- First reduction wheel of a servo, driven by the motor. Datum: its axis and lower face.
- Motor pinion: module 0.3, 8 teeth, 20°, profile shift +0.55, 8.25 mm away; ratio needed 5.9:1.
- It drives a coaxial pinion: module 0.3, 12 teeth, shift +0.45. Over the first 0.8 mm that pinion's teeth are turned down to 3.9 mm, and a shoulder of full teeth follows. The pinion runs on a 2 mm pin with 0.03 mm play and has only 0.5 mm of metal round its bore.
- Room: 14.9 mm across, from 0.2 mm below the datum to 1.1 mm above it.
- Up to 0.062 N·m at stall, 4,250 rpm, greased.
- Make 1,500 a year.

With 8 teeth on the motor, 47 teeth give 5.875:1 and exactly 8.25 mm between centres. A shift of −0.55 cancels the pinion's. The tip circle is then 14.37 mm, which leaves 0.26 mm all round.

The tooth force is at most 0.062 / 0.00705 = 8.8 N. Over 0.8 mm of width and module 0.3, with a form factor of about 3, the root of a tooth is bent with 3 × 8.8 / (0.8 × 0.3) = 110 MPa. Quenched and tempered 42CrMo4 yields at 650 MPa or more, so it does without further hardening. The wheel is a plain disc, turned and hobbed.

Its hole is broached to the shape of the pinion's shortened teeth, so the torque goes through form and not through the adhesive alone. The hole is 0.03 mm larger in diameter than the stub, for bonding, because a press fit could squeeze the thin hub and close its running bore.

The model, in FreeCAD:

```python
"""First wheel."""

import math
import FreeCAD as App
import Part
from FreeCAD import Vector

FINE = 0.3
PRESSURE_ANGLE = 20
MOTOR_SHIFT = 0.55
FINE_SHIFT = 0.45
FIRST_WHEEL = (FINE, 47, -MOTOR_SHIFT)
FIRST_PINION = (FINE, 12, FINE_SHIFT)
THINNING, TOPPING = 0.015, 0.15  # off each tooth for backlash, mm; off a pinion's tips, modules
STUB_PRESS = 0.01
BOND = 0.03
FIRST_STUB_D = 3.9
FIRST_PILOT_D = 3.35
FIRST_W = 0.8


def tip_diameter(gear):
    module, teeth, shift = gear
    return round(module * (teeth + 2 + 2 * shift - 2 * TOPPING * (shift > 0)), 2)


def flank(gear, thinning, out_to, steps=4):
    """(radius, half angle of the tooth) along an involute flank, from the root circle outward."""
    module, teeth, shift = gear
    angle, pitch = math.radians(PRESSURE_ANGLE), module * teeth / 2
    base, root = pitch * math.cos(angle), pitch - module * (1.25 - shift)
    involute = lambda a: math.tan(a) - a
    at_base = (module * (math.pi / 2 + 2 * shift * math.tan(angle)) - thinning) / (2 * pitch) + involute(angle)
    start = max(base, root)
    radii = [start + (out_to - start) * (k / steps) ** 1.5 for k in range(steps + 1)]
    points = [(r, at_base - involute(math.acos(min(1, base / r)))) for r in radii]
    return ([(root, at_base)] if root < base - 0.02 else []) + points


def spline(points):
    curve = Part.BSplineCurve()
    curve.interpolate(points)
    return curve.toShape()


def toothed(gear, width, diameter=None, thinning=THINNING):
    """A spur gear, with a tooth on +x."""
    teeth, outside = gear[1], (diameter or tip_diameter(gear)) / 2
    side = [Vector(r * math.cos(math.pi / teeth - half), r * math.sin(math.pi / teeth - half), 0) for r, half in flank(gear, thinning, outside + 0.02)]
    other = [Vector(p.x, -p.y, 0) for p in side]
    bottom = Part.makePolygon(side[-5::-1] + other[:-4])
    top = Part.makePolygon([other[-1], Vector(outside + 0.3, 0, 0), side[-1]])
    outline = Part.Wire(bottom.Edges + [spline(other[-5:])] + top.Edges + [spline(side[-5:])])
    gap = Part.Face(outline).extrude(Vector(0, 0, width))

    axis = Vector(0, 0, 1)
    blank = Part.makeCylinder(outside, width)
    blank.rotate(Vector(0, 0, 0), axis, 180 / teeth)  # the seam falls in a gap, not on a tooth
    gaps = [gap.rotated(Vector(0, 0, 0), axis, (k + 0.5) * 360 / teeth) for k in range(teeth)]
    return blank.cut(gaps)


def serration(pinion, width, stub_d, pilot_d, tight=STUB_PRESS):
    """The broached hole of a wheel: its pinion's stub, smaller by tight on the tips and across each tooth."""
    stub = toothed(pinion, width, stub_d - 2 * tight, THINNING + tight)
    return stub.fuse(Part.makeCylinder(pilot_d / 2, width)).removeSplitter()


gear = FIRST_WHEEL
width = FIRST_W
hole = serration(FIRST_PINION, width, FIRST_STUB_D, FIRST_PILOT_D, -BOND / 2)

disc = toothed(gear, width).cut(hole)

result = disc
Part.show(result)
```
